When a dock empties a robot vacuum at 15 kPa, dust leaves the robot through a duct that stops short of its round outer shell. This piece bridges the gap. Sizes are from the robot's upright centre line and the floor. The duct runs straight back and ends at the robot's left rear. Its end is 32 mm wide, from 76 to 108 mm left of the centre plane, and 43.5 to 64.5 mm high, with walls of 1.5 to 1.8 mm; it is cut to a cylinder of 134.5 mm radius. The shell's inner face has a radius of about 138.6 mm there and leans inward by 0.6° toward the top; from about 61 mm up it also curves in, by 0.3 mm at the height of the duct's top. Its outlet spans 77.8 to 106.2 mm sideways and 45.3 to 62 mm in height. At assembly the shell comes down from above, past the finished duct. Plan for 200,000 a year.

The gap is 4.1 mm along a curve, and the shell wipes down past the joint when it is fitted. A foam ring could roll up there, so I take a moulded EPDM boot with a thin lip.

Its base is a frame with the duct's own outline, 32 x 21 mm, 1.2 mm wide and 1.6 mm deep, curved to sit on the duct's end, where it is glued. From it rises a lip 0.8 mm thick. It stands about 3 mm out toward the shell, but it runs straight back and the shell slants across it, so it is 3.8 mm long at its inner side and 5 mm at its outer side. The lip would reach 0.5 mm into the shell, so it presses while the dock is off, and it is thin enough to bend as the shell slides by and to take up moulding tolerances.

Alone it is too thin for the suction. In EPDM of 4 MPa, 15 kPa would bend a strip of it 5 mm long inward by 0.015 x 5^4 / (8 x 4 x 0.8^3 / 12) = 6.9 mm. The corners hold some of that back, but at the outer side 0.65 mm is enough to lift the lip off the slanting shell. So I ask the duct's designer for a collar inside the lip, 1.1 mm thick, that ends 1 mm short of the shell. It overlaps the ends of the duct's walls by only 0.3 to 0.6 mm, so it must also run 3 mm back inside them. The frame's opening, 29.6 x 18.6 mm, lets it through. Then at most 2.4 mm of the lip is free, and bends by less than 0.4 mm.

The lip's inside is 29.6 x 18.6 mm and stands 0.6 mm or more outside the shell's outlet, which keeps its sides and bottom out of the dust's way. Its top needs more: it springs 0.5 mm into the outlet as that slides past, and then the outlet's upper edge pushes it down. With that edge at 62 mm, only 1.3 mm below the lip, it would be pushed down by up to 2.1 mm and end folded into the outlet. So I ask the shell's designer to bring the edge down to 60.5 mm. Even folded straight down over the collar, the 2.4 mm of free lip reaches only from 63.3 to 60.9 mm, so the edge passes below it and the lip comes to lie behind the shell, where its 0.8 mm has room in the 1 mm gap. The edge stays square, as a round inside would lock the slide that moulds the outlet. The outlet is then 15.2 mm high instead of 16.7 mm. The mould's halves meet along the curved frame.

The model, in CadQuery:

```python
"""Outlet boot. Sits on the duct's end; its lip presses by 0.5 on the shell, round the dust outlet."""

import math
import cadquery as cq

DRAFT = 0.6
SHELL = 2.5
BODY_R = 141.5
SKIRT_Z, DECK_Z, SHOULDER = 15, 83, 22
EMPTY_X = (76, 108)
EMPTY_Z = (43.5, 63)
DUCT_END_R = 134.5
LEAN = math.tan(math.radians(DRAFT))


def side_radius(z):
    return BODY_R - (z - SKIRT_Z) * LEAN


def shell_body(inset=0):
    """The body's round outside, or what lies this far inside it."""
    top = DECK_Z - inset
    cone = cq.Solid.makeCone(
        BODY_R - inset, side_radius(top) - inset, top - SKIRT_Z, cq.Vector(0, 0, SKIRT_Z)
    )
    return cq.Workplane(obj=cone).faces(">Z").edges().fillet(SHOULDER - inset)


def frame(grow=0):
    """A rounded block along y, through the duct's end and the shell."""
    x0, x1 = EMPTY_X
    z0, z1 = EMPTY_Z[0], EMPTY_Z[1] + 1.5
    return (
        cq.Workplane("XZ", origin=((x0 + x1) / 2, 70, (z0 + z1) / 2))
        .rect(x1 - x0 + 2 * grow, z1 - z0 + 2 * grow)
        .extrude(-(125 - 70))
        .edges("|Y")
        .fillet(2 + grow)
    )


def inside(r):
    """A drafted round core, r at its top and narrower below."""
    bottom, top = EMPTY_Z[0] - 5, EMPTY_Z[1] + 5
    height = top - bottom
    return cq.Workplane(
        obj=cq.Solid.makeCone(r - height * LEAN, r, height, cq.Vector(0, 0, bottom))
    )


# as open as the lip, for the duct's collar
collar = frame().cut(frame(-1.2)).intersect(inside(DUCT_END_R + 1.6))
lip = frame(-0.4).cut(frame(-1.2))

result = (
    collar.union(lip)
    .intersect(shell_body(SHELL - 0.5))
    .cut(inside(DUCT_END_R + 5 * LEAN))
)
```
